In a hand-posed toy robot, this part carries an arm on the torso and lets it swing without end. Datum: the shoulder axis, z outward from the torso's seat; y up, x aft; mm.

- Torso: a split bore closes round it, 6.0 wide from z -7.4 to -5.3, 7.8 from z -2.6 on. Behind z -7.4 there is room 9.5 across.
- An O-ring, 9 bore and 2 cord, lies on the torso at z 0.07 and should be squeezed to 1.6.
- Shoulder pad: an open shell, inside about 23.5 x 28, with two posts ending at z 4.1, at (±8.8, 6.3), each with a pilot hole for a 2.2 screw.
- Upper arm: a drum 18 across on a fore-and-aft axis at z 13.5, with 6.4 stubs out to x ±8.5. The stubs lie in slots of the pad that open toward the torso; something must close them. The hanging arm must stop when it leans 4° from the y axis in toward the torso; its neck's inner face is then at z 6.6, some 12 below the drum's axis. In that pose a screw's well in the drum, 4.7 across at its mouth, faces the rubber.
- A rubber block 9 x 5 x 2, squeezed to 1.6, brakes the drum.
- Load: 28 N mm about either axis.
- 400,000 a year.

Three jobs meet here: a bearing in the torso, a lid for the stubs' slots, and a seat for two brakes. One acetal moulding does all three and turns dry in the torso's bore.

The shank steps from 5.8 to 7.6 mm, thicker toward the plate, where the arm bends it most. An 8.9 mm flange behind z -7.4 is caught when the torso closes, so no screw on the axis can work loose under endless turning.

The plate is 1.7 mm thick and is screwed to the pad's posts. On its inner side a 9 mm collar centres the O-ring, with its seat at z 1.67 to give the 1.6 mm gap. On the outer side a pocket with its floor at z 2.9 holds the rubber: the drum's surface is at 13.5 - 9 = 4.5, which again leaves 1.6 mm. With the arm hanging, the screw's well faces the rubber's middle, and only its ends brake, (9 - 4.7) / 2 = 2.1 mm each. The round drum squeezes them by 0.28 mm on average, 14% of 2 mm, so rubber of some 3.5 MPa presses with 0.14 x 3.5 x 2 x 2.1 x 5 = 10 N. At a friction of 0.5 that holds 10 x 0.5 x 9 = 45 N mm, more than the 28 asked.

Two prongs reach up the slots to z 10.1 and stop 0.2 mm short of the stubs. A small post below gives the hanging arm a rest. The shank lies behind a flange, so two slides form it.

The model, in build123d:

```python
"""Shoulder peg. It turns in the torso's seam, held by its own flange against an O-ring. Its two prongs keep the upper arm's stubs in the shoulder pad, and a rubber in its plate presses on the arm's drum."""

import math
from functools import cache
from build123d import *

DRAFT = 1.0
PAST = 2.5  # a half body runs on this far past its parting
CLEAR_D = 2.4
PLAY = 0.2
SHOULDER_RING = (9, 2)
SQUEEZED = 0.8  # what is left of a cord's or pad's thickness
PAD_SLOT = 6.3
PEG_LENGTH, PEG_PLATE, PEG_FLANGE = 7.4, (2.4, 4.1), (8.9, 1.9)  # the flange by diameter and thickness
PEG = [(5.8, -PEG_LENGTH), (5.85, -5.3), (7.55, -2.6), (7.62, 1)]  # diameters along it
FRICTION_PAD = (9, 5, 2)  # the rubber that brakes the spread
PEG_SCREWS = [(-8.8, 6.3), (8.8, 6.3)]
SPREAD_RANGE = (-4, 90)
SPREAD_OUT = 13.5
ARM_HEAD_D = 18
STUB_D = 6.4
STUB_END = 8.5
RING_SEAT, RING_ROOM = 0.07, SHOULDER_RING[1] * SQUEEZED  # where the shoulder's O-ring lies on the torso, and its squeezed height
PAD_FLOOR = SPREAD_OUT - ARM_HEAD_D / 2 - FRICTION_PAD[2] * SQUEEZED
UPPER_ARM_ROWS = [(-27.1, 0.02, -9.5, 8.5, 9.6, 2), (-25.1, 0, -11.5, 10.4, 10.8, 2.4), (-19, 0, -8.8, 10.4, 10.6, 2.4), (-16.8, 0, -5.9, 5.9, 6.4, 2), (-4, -0.03, -5, 5, 5.4, 2)]
SIDES = {-1: "right", 1: "left"}


def curve_through(frame):
    """The smooth curve that a frame of points pulls into shape."""
    degree = min(3, len(frame) - 1)
    spans = len(frame) - degree
    return Edge.make_bspline(frame, [0] * degree + list(range(spans + 1)) + [spans] * degree, degree)


def eased(frame, t):
    """The point at t (0 to 1) on that curve."""
    degree = min(3, len(frame) - 1)
    spans = len(frame) - degree
    knots = [0] * degree + list(range(spans + 1)) + [spans] * degree
    k = min(int(t * spans), spans - 1)
    points = list(frame[k:k + degree + 1])
    for r in range(1, degree + 1):
        for j in range(degree, r - 1, -1):
            share = (t * spans - knots[j + k]) / (knots[j + k + degree + 1 - r] - knots[j + k])
            points[j] = points[j - 1] * (1 - share) + points[j] * share
    return points[degree]


def sunk(point, normals, depth):
    """The point that lies depth behind each of the facets that meet there."""
    mean = sum(normals, Vector()).normalized()
    a, b, c = (sum((n * n.dot(e) for n in normals), e * 0.08) for e in (Vector(1, 0, 0), Vector(0, 1, 0), Vector(0, 0, 1)))
    goal = sum(normals, mean * 0.08) * -depth
    return point + Vector(goal.dot(b.cross(c)), a.dot(goal.cross(c)), a.dot(b.cross(goal))) / a.dot(b.cross(c))


def hull(rings, wall=0.0, creases=(), blends=None):
    """Half of a sculpted body, lofted along Y through rings of points that run from rim to rim, and carried on past the parting.
    wall: how far inside the skin (outside, if negative); creases: rings with a sharp edge; blends: each ring's corner size, if it has facets."""
    net = [[Vector(p) for p in ring] for ring in rings]
    last, width = len(net) - 1, len(net[0])
    if wall:
        facet = {(i, j): (net[i + 1][j + 1] - net[i][j]).cross(net[i + 1][j] - net[i][j + 1]).normalized() for i in range(last) for j in range(width - 1)}
        ends = {i: (net[i][width // 2] - net[i][0]).cross(net[i][-1] - net[i][0]).normalized() * way for i, way in ((0, -1), (last, 1))}
        moved = [[sunk(p, [facet[k] for k in ((i - 1, j - 1), (i - 1, j), (i, j - 1), (i, j)) if k in facet] + [ends[i]] * 2 if i in ends else
                       [facet[k] for k in ((i - 1, j - 1), (i - 1, j), (i, j - 1), (i, j)) if k in facet], wall) for j, p in enumerate(ring)] for i, ring in enumerate(net)]
        for i, normal in ends.items():
            moved[i] = [p - normal * ((p - net[i][0]).dot(normal) + wall) for p in moved[i]]
        net = moved
    frames, past = [], PAST + wall / 2
    for i, ring in enumerate(net):
        frame = ring[1:-1]
        if blends:
            size = max(blends[i] - wall / 3, 0.4)
            frame = [b + (q - b) * min(size / max((q - b).length, 0.01), 0.33) for a, b, c in zip(ring, ring[1:], ring[2:]) for q in (a, b, c)]
        rim = lambda p, q, z: p + (q - p) * ((z - p.Z) / (q.Z - p.Z))
        frames.append([rim(ring[0], ring[1], -past), rim(ring[0], ring[1], 0), *frame, rim(ring[-1], ring[-2], 0), rim(ring[-1], ring[-2], -past)])
    wire = lambda frame: Wire([curve_through(frame), Edge.make_line(frame[-1], frame[0])])
    faces, marks = [Face(wire(frames[0])), Face(wire(frames[-1]))], [0, *creases, last]
    for a, b in zip(marks, marks[1:]):
        steps = 1 if b - a == 1 else 2 * (b - a) + 2
        faces += Shell.make_loft([wire([eased(column, k / steps) for column in zip(*frames[a:b + 1])]) for k in range(steps + 1)]).faces()
    return Solid(Shell(faces)).fix()


def ring(y, points, lean=0.0):
    """A ring at height y through (x, z) points; lean tilts it for draft."""
    return [(x, y + lean * z, z) for x, z in points]


def outline(corners, z=0.0, inset=0.0, r=0.0):
    """A closed outline at height z, set in by inset. A corner is (x, y), rounded by r, or (x, y, its own radius)."""
    points = [Vector(c[0], c[1], z) for c in corners]
    hand = math.copysign(1, sum(a.X * b.Y - b.X * a.Y for a, b in zip(points, points[1:] + points[:1])))
    turns = []
    for corner, a, b, c in zip(corners, points[-1:] + points[:-1], points, points[1:] + points[:1]):
        u, v = (b - a).normalized(), (c - b).normalized()
        b += Vector(0, 0, hand).cross(u + v) * (inset / (1 + u.dot(v)))
        radius = corner[2] if len(corner) > 2 else r
        radius = radius and max(radius - inset * math.copysign(1, u.cross(v).Z * hand), 0.15)
        reach = radius * math.tan(math.radians(u.get_angle(v)) / 2)
        turns.append((b - u * reach, u, b + v * reach))
    edges = []
    for (start, way, end), following in zip(turns, turns[1:] + turns[:1]):
        edges += [Edge.make_tangent_arc(start, way, end)] if (end - start).length > 1e-6 else []
        edges.append(Edge.make_line(end, following[0]))
    return Wire(edges)


def stack(corners, *levels, r=0.0):
    """An outline carried through levels (z, inset)."""
    return Solid.make_loft([outline(corners, z, inset, r) for z, inset in levels], ruled=True)


def prism(corners, z0, z1, draft=DRAFT, r=0.0, inset=0.0):
    """An outline at z0, drawn to z1 and narrowing by draft degrees."""
    return stack(corners, (z0, inset), (z1, inset + abs(z1 - z0) * math.tan(math.radians(draft))), r=r)


def rect(x0, x1, y0, y1):
    return [(x0, y0), (x1, y0), (x1, y1), (x0, y1)]


def turned(profile, at=(0, 0)):
    """A round body about an upright axis at (x, y), from (diameter, z) steps."""
    points = [(0, 0, profile[0][1]), *((d / 2, 0, z) for d, z in profile if d), (0, 0, profile[-1][1])]
    return Pos(*at) * Solid.revolve(Face(Wire.make_polygon(points)), 360, Axis((0, 0, 0), (0, 0, 1)))


def post(at, d, z0, z1, draft=0.6):
    """A boss or core pin, d across at its tip z0 and growing by its draft toward z1."""
    return turned([(d, z0), (d + 2 * abs(z1 - z0) * math.tan(math.radians(draft)), z1)], at)


def rib(x0, x1, y0, y1, z0, z1):
    """A rib whose edge stands at z0 and which thickens toward its root z1."""
    return prism(rect(x0, x1, y0, y1), z0, z1, -0.6)


def height(body, x, y):
    """How high a body stands over the point (x, y)."""
    return max((p.Z for p, _ in body.find_intersection_points(Axis((x, y, 0), (0, 0, 1)))), default=0)


def mirrored(corners):
    """The corners of a symmetric outline, from those of its right half."""
    return [*corners, *((-c[0], *c[1:]) for c in corners[::-1] if c[0])]


def hole(at, d, z0=-60, z1=60):
    return turned([(d, z0), (d, z1)], at)


def octagon(front, back, half, cut):
    return [(front, 0), (front + half * 0.06, half - cut), (front + cut + half * 0.06, half), (back - cut - half * 0.06, half), (back - half * 0.06, half - cut), (back, 0)]


@cache
def upper_arm_hull(wall=0.0):
    return hull([ring(y, octagon(front, back, half, cut), lean) for y, lean, front, back, half, cut in UPPER_ARM_ROWS], wall, range(1, len(UPPER_ARM_ROWS) - 1), [1.8] * len(UPPER_ARM_ROWS))


low, top = PEG_PLATE
(bore, cord), (long, wide, _) = SHOULDER_RING, FRICTION_PAD
end, collar, rest = -PEG_LENGTH - PEG_FLANGE[1], RING_SEAT + RING_ROOM, -11  # the hanging arm's neck lies on a post here
neck = height(upper_arm_hull(), 0, rest - 1.2) + (rest - 1.2) * math.sin(math.radians(SPREAD_RANGE[0]))
with BuildPart() as peg:
    add(prism(mirrored([(3.2, -12.6), (11.2, -4), (11.4, 8.2), (8, 10)]), top, low, r=1.5))
    add(turned([(PEG_FLANGE[0] - 0.8, end), (PEG_FLANGE[0], end + 0.5), (PEG_FLANGE[0], -PEG_LENGTH), *PEG]))
    add([turned([(bore, 0.45), (bore + 0.04, collar), (bore + 2 * cord, collar), (bore + 2 * cord + 0.1, low + 0.5)]), rib(-2.2, 2.2, rest - 1, -bore / 2 - 1, collar, low + 0.5)])
    add([rib(side * (PAD_SLOT + 0.3), side * (STUB_END + 0.2), -2.4, 2.4, SPREAD_OUT - STUB_D / 2 - PLAY, top - 0.5) for side in SIDES])
    add(post((0, rest), 2.4, SPREAD_OUT - neck - 0.02, top - 0.5))
    add([post((0, 0), 2.2, collar, end - 1), prism(rect(-long / 2, long / 2, -wide / 2, wide / 2), PAD_FLOOR, top + 1, -2, inset=-0.15), *(hole(at, CLEAR_D) for at in PEG_SCREWS)], mode=Mode.SUBTRACT)

result = peg.part
```
